A robot's battery is changed from below through an opening in its base plate. This part closes the opening and carries the battery.

- Datum: the underside of the 5 mm steel base plate, at the middle of the opening, which is 174 mm wide and 167 long.
- The battery, 172 wide x 160 long x 108 high, with edges rounded to 4 mm, and 4.4 kg, stands level with the datum and must not shift lengthwise. Its leads leave one end 84 mm up.
- Four M4 threads in the plate, 98 mm to each side and 60 mm fore and aft of the middle.
- Shock of 5 g over sills. Nothing may hang more than 6 mm below the plate.
- Technicians handle it bare-handed; 2,000 a year.

A flat hatch under the plate costs the least ground clearance, so I cut one from 1.5 mm galvanised sheet. Wings make it 210 mm wide and reach the four threads. With button heads below, it hangs under 4 mm.

Flat sheet alone would sag across the opening. Both ends are therefore folded up 22 mm, and the folds do two jobs. They stand 161 mm apart inside and hold the 160 mm battery lengthwise. They also work as beams across the opening: 5 g on 4.4 kg is 216 N over the battery's 172 mm, or 5.9 N m midway between screws 196 mm apart, and about 25 MPa in the two folds. The flat wings between folds and screws see some 35 MPa. Outside they measure 164 mm, so they rise through the 167 mm opening with 1.5 mm at each end, and stay well below the leads.

The sheet is zinc coated as bought and needs no paint. Tumbling breaks the edges for bare hands.

The model, in OpenSCAD:

```openscad
// Battery tray. A hatch under the base plate; the battery stands between its flanges.
// Its origin lies on the tray's underside, 1.5 mm below the plate's.

$fn = 96;

SIDES = [-1, 1];
CLEAR_4 = 4.5;  // clearance hole
eps = 0.01;

// Four points, x and y to each side of the centre.
function grid(x, y, centre = [0, 0]) =
    [for (j = SIDES, i = SIDES) [centre[0] + i * x, centre[1] + j * y]];

BATTERY = [172, 160, 108];
THIN = 1.5;
TRAY_WING = 105;
TRAY_WING_L = 140;
TRAY_SCREWS = grid(98, 60);

// A quarter arc about the centre, from angle a to angle b.
function arc(centre, r, a, b, steps = $fn / 4) =
    [for (i = [0 : steps])
        let (angle = a + (b - a) * i / steps)
        centre + r * [cos(angle), sin(angle)]];

// The section of a flange of sheet t, with an inner radius of t; the plate's edge is at x = 0.
module bent_section(reach, t) {
    polygon(concat(
        [[-1, 0]],
        arc([0, 2 * t], 2 * t, -90, 0),
        [[2 * t, reach], [t, reach]],
        arc([0, 2 * t], t, 0, -90),
        [[-1, t]]
    ));
}

// A flange on the +x edge of a plate that lies from z = 0 to t; it ends at z = reach,
// and its outer face is 2 t beyond the edge.
module flange(edge, length, reach, t) {
    translate([edge, 0, 0])
        rotate([90, 0, 0])
            linear_extrude(length, center = true)
                bent_section(reach, t);
}

module rounded_rectangle(x, y, r) {
    offset(r) square([x - 2 * r, y - 2 * r], center = true);
}

module tray() {
    difference() {
        linear_extrude(THIN) {
            square([BATTERY[0] - 10, BATTERY[1] - 2], center = true);
            rounded_rectangle(2 * TRAY_WING, TRAY_WING_L, 3);
        }
        for (p = TRAY_SCREWS)
            translate([p[0], p[1], -eps])
                cylinder(d = CLEAR_4, h = THIN + 2 * eps);
    }
    for (side = SIDES)
        rotate(side * 90)
            flange(BATTERY[1] / 2 - 1, BATTERY[0] - 10, 22, THIN);
}

tray();
```
